- Top of an outrunner motor's rotating bell. It joins the magnet ring to the shaft and drives a propeller with up to 0.42 N m at 15,500 rpm.
- Datum: the top of the shaft's 7.6 mm collar, on which the cap rests.
- Shaft: 5.52 mm seat up to 3.6 mm, pressed in for good; 5 mm above that.
- Steel ring, bonded on: 30.4 mm bore, 33.2 mm outside, top edge at -1.0.
- Fourteen magnets line that bore, each 19.5 degrees wide and 1 mm thick, tops at -3.2. They need even spacing.
- Fixed stator: 28 mm across, top at -3.2. Its coils rise to -1.3 within 26 mm.
- Propeller hub: nylon, 15 mm across, underside at 4.3, clamped with 2 kN. A sticker 0.3 mm thick with a 14.5 mm hole lies round the seat, outside the clamp. It is 34 mm across and covers the way for the air until the pilot peels it off for flight.
- Cooling air must pass through. Wet grass, dust. 8,000 a year.

Concentricity comes first, because the magnets run close to the stator. The cap is turned from 6061-T6 bar, with the shaft hole and the ring's spigot cut in one chucking. This alloy bears a press fit in the wet without stress corrosion.

The spigot is 30.37 mm across and 3.7 mm long, leaving a thin glue film in the ring. Its lower 1.5 mm is milled into 14 teeth that space the magnets. Inside, a 28.7 mm bore passes the stator with 0.35 mm to spare.

Six spokes 4.6 mm wide leave windows for air. Torque loads each with only 0.42 / 0.0152 / 6 = 4.6 N at the rim.

The propeller sits on a 14 mm face with 24 radial grooves, whose edges bite into the nylon. It stands 0.5 mm above the land round it, so the sticker stays out of the clamp. Under 2 kN the collar presses on 16 mm² of the cap, or 124 MPa, less than half its yield.

CAD program (FreeCAD, mm):

```python
"""Bell cap, propeller side up. z = 0 is the underside of the motor's foot, 23.7 mm below the collar's top, which is the brief's datum."""

import math
import FreeCAD as App
import Part
from FreeCAD import Vector

STATOR_D = 28
STATOR_H = 12
STATOR_Z = 8.5
POLES = 14
AIR_GAP, MAGNET_T, MAGNET_ARC, GLUE = 0.2, 1, 19.5, 0.015  # the rest of the bell's wall is the flux ring, which carries the magnets' flux back
COMB_H, COMB_PLAY = 1.5, 0.4  # the cap's teeth between the magnets, and a magnet's play there in degrees
BELL_D = 33.2
RING_TOP = 22.7
RING_BORE, MAGNET_TOP = STATOR_D + 2 * (AIR_GAP + MAGNET_T), STATOR_Z + STATOR_H
SPIGOT_D = RING_BORE - 2 * GLUE
CAP_Z, CAP_BORE, CAP_CEILING, CAP_RIM_TOP, CAP_TOP, CAP_SEAT_D = MAGNET_TOP - COMB_H, 28.7, 23.7, 26.6, 28, 14
TAG_LAND_D, TAG_Z = 19, CAP_TOP - 0.5  # the tag lies round the propeller's seat and below it, out of the clamp
SERRATIONS, SERRATION_DEPTH, SERRATION_FROM = 24, 0.4, 4  # 90 degree grooves in the propeller's seat
SPOKES, SPOKE_W, WINDOW_Z, WINDOW_CORNER = 6, 4.6, 23.5, 2.8
CAP_HOLE = 5.5
EDGE = 0.3


def polygon(points):
    """A flat face from its corners."""
    return Part.Face(Part.makePolygon(points + points[:1]))


def turned(profile):
    """A solid of revolution from its (diameter, z) corners."""
    face = polygon([Vector(d / 2, 0, z) for d, z in profile])
    return face.revolve(Vector(0, 0, 0), Vector(0, 0, 1), 360)


def polar(shape, count):
    """Copies of a shape, evenly spaced round the z axis."""
    return [shape.rotated(Vector(0, 0, 0), Vector(0, 0, 1), i * 360 / count) for i in range(count)]


CAP_SKIN = [(SPIGOT_D - 2 * EDGE, CAP_Z), (SPIGOT_D, CAP_Z + EDGE), (SPIGOT_D, RING_TOP), (BELL_D, RING_TOP), (BELL_D, CAP_RIM_TOP - 1), (BELL_D - 2, CAP_RIM_TOP),
            (TAG_LAND_D, TAG_Z), (CAP_SEAT_D, TAG_Z), (CAP_SEAT_D, CAP_TOP)]
CAP_INSIDE = [(CAP_HOLE, CAP_TOP), (CAP_HOLE, CAP_CEILING + EDGE), (CAP_HOLE + 2 * EDGE, CAP_CEILING), (CAP_BORE, CAP_CEILING), (CAP_BORE, CAP_Z)]


def cap_window():
    """The gap between two spokes, on +x; it runs out through the rim."""
    angle = math.pi / SPOKES
    apex, outer = SPOKE_W / 2 / math.sin(angle), BELL_D / 2 + 3
    half = (outer - apex) * math.tan(angle)
    # the apex is rounded with WINDOW_CORNER
    centre = apex + WINDOW_CORNER / math.sin(angle)
    x, y = centre - WINDOW_CORNER * math.sin(angle), WINDOW_CORNER * math.cos(angle)
    low, high = Vector(outer, -half, WINDOW_Z), Vector(outer, half, WINDOW_Z)
    start, end = Vector(x, -y, WINDOW_Z), Vector(x, y, WINDOW_Z)
    wire = Part.Wire([
        Part.LineSegment(low, start).toShape(),
        Part.Arc(start, Vector(centre - WINDOW_CORNER, 0, WINDOW_Z), end).toShape(),
        Part.LineSegment(end, high).toShape(),
        Part.LineSegment(high, low).toShape(),
    ])
    return Part.Face(wire).extrude(Vector(0, 0, CAP_TOP))


def magnet_pocket():
    """The room for a magnet's end between two teeth of the spigot, on +x."""
    slope = math.tan(math.radians(MAGNET_ARC + COMB_PLAY) / 2)
    corners = [(CAP_BORE / 2 - 2, 1), (CAP_BORE / 2 - 2, -1), (BELL_D / 2, -1), (BELL_D / 2, 1)]
    return polygon([Vector(x, side * x * slope, CAP_Z) for x, side in corners]).extrude(Vector(0, 0, COMB_H))


def serration():
    """One groove of the propeller's seat, on +x, open to the outside."""
    half, length = SERRATION_DEPTH + 0.1, CAP_SEAT_D / 2 + 1 - SERRATION_FROM
    root = 0.02  # half the width of the groove's floor
    top = CAP_TOP + 0.1
    floor = top - (half - root)
    section = polygon([Vector(SERRATION_FROM, y, z) for y, z in ((-half, top), (half, top), (root, floor), (-root, floor))])
    groove = section.extrude(Vector(length, 0, 0))
    # the inner end is half a cone
    base = Vector(SERRATION_FROM, 0, floor)
    end = Part.makeCone(root, half, top - floor, base, Vector(0, 0, 1), 180)
    end.rotate(base, Vector(0, 0, 1), 90)
    return groove.fuse(end).removeSplitter()


cap = turned(CAP_SKIN + CAP_INSIDE)
cap = cap.cut(polar(cap_window(), SPOKES))
cap = cap.cut(polar(magnet_pocket(), POLES))
cap = cap.cut(polar(serration(), SERRATIONS))

result = cap.removeSplitter()
Part.show(result)
```
